Four M6 screws hang an insulating column under the 14 mm thick deck of a cast epoxy support, and each needs a thread that holds in the resin. The screws stand 37 to each side and 18 in front of and behind the pole's axis, and enter the deck by 6.4. A copper ring of 66 diameter is cast in round the same axis. At the end of each opening stroke a buffer stops 10 J in about 7 mm, which the four screws share. Liquid resin surrounds the piece under pressure during casting, and must stay out of the thread. Yearly need: 14,400.

At 14,400 a year this is bar work for an automatic lathe, so I choose free-cutting brass C360.

The blow peaks at about twice its mean: 2 x 10 / 0.007 = 2.9 kN, or some 700 N a screw. A smooth plug would rely on the resin's bond alone. I turn a waist of 9 into the 11 diameter, and the shoulder of 31 mm² then bears on the resin at 23 MPa. Against turning, a piece that is round all over would still have only that bond, and an M6 screw may be tightened with 10 Nm. So the 3 mm land at its mouth has a straight knurl of 0.8 pitch, 11 over the crests and 0.35 deep. At the crests 10 Nm make 1.8 kN, which shears the 90 mm² of resin in the 43 grooves at 20 MPa, and cast epoxy bears that.

The screw's axis lies 41.1 from the pole's, so 8.1 from the copper ring. A diameter of 11 leaves 2.6 of resin between them, and 1.5 of brass outside the thread at the waist.

The far end is closed, with a floor of 1 mm, to keep resin out. The thread is 8 deep for the screw's 6.4, and the core goes to 9.5 with a flat end. The usual point of a 5 mm tap drill is 1.5 long and would reach 11, right through the floor, so a flat-bottomed drill finishes the hole. At 10.5 long the insert leaves 3.5 of deck above it.

CAD program (CadQuery, mm):

```python
"""Deck insert, drawn with its mouth up at z = 0; in the deck the mouth faces down. Closed, so that no resin runs into its thread."""

import cadquery as cq

DECK_THREAD = 8
DECK_CORE = 9.5
INSERTS = {6: (11, 10.5), 8: (14, 13), 10: (18, 26)}  # thread: diameter, length
KNURL = (43, 0.35)  # straight grooves round the mouth, so that the screw can't turn the insert: number, depth
TAP_DRILL = {3: 2.5, 4: 3.3, 5: 4.2, 6: 5, 8: 6.8, 10: 8.5, 12: 10.2}


def insert_profile(thread):
    """A cast-in insert below z = 0, waisted so that the resin holds it."""
    r, length = INSERTS[thread][0] / 2, INSERTS[thread][1]
    return (
        cq.Workplane("XZ")
        .lineTo(0, -length)
        .lineTo(r - 1, -length)
        .tangentArcPoint((r, 1 - length), relative=False)
        .lineTo(r, -0.7 * length)
        .lineTo(r - 1, -0.6 * length)
        .lineTo(r - 1, -0.4 * length)
        .lineTo(r, -0.3 * length)
        .lineTo(r, 0)
        .close()
    )


result = (
    insert_profile(6)
    .revolve(360, (0, 0), (0, 1))
    .faces(">Z")
    .workplane(origin=(0, 0, 0))
    .polarArray(INSERTS[6][0] / 2, 180, 360, KNURL[0])  # from 180, so that a crest lies on the solid's seam
    .polygon(4, 2 * KNURL[1])
    .cutBlind(-0.4 * INSERTS[6][1])  # the grooves run out over the waist
    .faces(">Z")
    .workplane(origin=(0, 0, 0))
    .hole(6, DECK_THREAD)  # M6
    .faces(">Z")
    .workplane(origin=(0, 0, 0))
    .hole(TAP_DRILL[6], DECK_CORE)
)
```
